- Each foot of an alternator needs a web along the shaft that joins the round frame to the sole plate. It stiffens the foot fore and aft.
- Measure from the shaft's axis. The frame is steel, 640 mm outside. The sole plate's top is 370 mm below the axis, from 200 to 350 mm out, and is 600 mm long.
- The web's middle plane runs through the axis and leans outward, 30 degrees from upright.
- Two cross plates of 20 mm steel butt on its outer face, 145 mm before and behind the mount. They take the tipping moment.
- The mount is 310 mm out, 285 mm from the sole plate's front end.
- Worst load on a foot: 8.7 kN of weight and at most 29 kN from a short circuit, together 37.8 kN upright.
- It stands in the cooling air, outdoors under a canopy.
- 600 pieces a year.

The two cross plates are stiff across the shaft but weak along it. This web supplies the other direction.

It is a plain rectangle of 12 mm S235, 560 x 104 mm, laser cut and welded in. Because its plane runs through the axis, it meets the frame squarely: its flat upper edge leaves under 0.1 mm at the corners, so it needs no hollow or bevel. At the bottom the same square edge meets the sole plate at 30 degrees. One corner touches and the other stands 6 mm clear, which makes a ready groove for the weld.

The length nearly fills the 600 mm sole plate and leaves 5 mm free at the front and 35 mm at the back.

The web can't carry the foot alone. Its root at the frame is 160 mm out, 150 mm inside the mount. Bending there would be 37,800 x 150 / (560 x 12² / 6) = 422 MPa, well above S235's yield. The cross plates must take that moment.

The part in build123d (millimetres):

```python
"""Foot web. The origin is the middle of its upper edge, on the frame; y points to the shaft's axis, and z runs along the shaft."""

import math
from build123d import *

MOUNT_H = 55
REAR_MOUNT = (-1120, 310, 475)
CRANK_Z = 915
BARREL_D = 640
SOLE_T = 15
WEB_T = 12
WEB_L = 560
WEB_LEAN = 30
SOLE_DROP = CRANK_Z - REAR_MOUNT[2] - MOUNT_H
ADD = Mode.ADD


def pm(half, middle=0):
    return middle - half, middle + half


def polar(r, degrees):
    return r * math.cos(math.radians(degrees)), r * math.sin(math.radians(degrees))


def rect(us, vs, r=0):
    return [(us[0], vs[0], r), (us[1], vs[0], r), (us[1], vs[1], r), (us[0], vs[1], r)]


def spot(axis, u, v, w):
    return Vector({"X": (w, u, v), "Y": (u, w, v), "Z": (u, v, w)}[axis])


def rounded_line(points, radii, closed):
    """Straight lines through points, with an arc at each corner that has a radius."""
    turns = []
    for k, (p, r) in enumerate(zip(points, radii)):
        if r:
            back, on = (points[k - 1] - p).normalized(), (points[(k + 1) % len(points)] - p).normalized()
            half = math.acos(back.dot(on)) / 2
            turns.append((p + back * (r / math.tan(half)), p + (back + on).normalized() * (r / math.sin(half) - r), p + on * (r / math.tan(half))))
        else:
            turns.append((p,))
    edges = []
    for k, turn in enumerate(turns):
        if len(turn) == 3:
            edges.append(Edge.make_three_point_arc(*turn))
        following = turns[(k + 1) % len(turns)][0]
        if (closed or k + 1 < len(turns)) and (following - turn[-1]).length > 1e-5:
            edges.append(Edge.make_line(turn[-1], following))
    return Wire(edges)


def outline(axis, corners, w):
    if len(corners) == 1:
        return Wire.make_circle(corners[0][2], Plane(spot(axis, *corners[0][:2], w), z_dir=spot(axis, 0, 0, 1)))
    points, radii = [spot(axis, *c[:2], w) for c in corners], [c[2] if len(c) > 2 else 0 for c in corners]
    return rounded_line(points, radii, True) if any(radii) else Wire.make_polygon(points)


def prism(axis, corners, span, mode=ADD, holes=()):
    """Extrudes an outline, with its holes, over a span of the axis."""
    sketch = Face(outline(axis, corners, span[0]), [outline(axis, h, span[0]) for h in holes])
    add(extrude(sketch, span[1] - span[0], spot(axis, 0, 0, 1), clean=False, mode=Mode.PRIVATE), mode=mode)


def block(xs, ys, zs, mode=ADD):
    prism("Z", rect(xs, ys), zs, mode)


c, s = polar(1, WEB_LEAN)
with BuildPart() as web:
    block(pm(WEB_T / 2), ((SOLE_T - SOLE_DROP + s * WEB_T / 2) / c + BARREL_D / 2, 0), pm(WEB_L / 2))

result = web.part
```
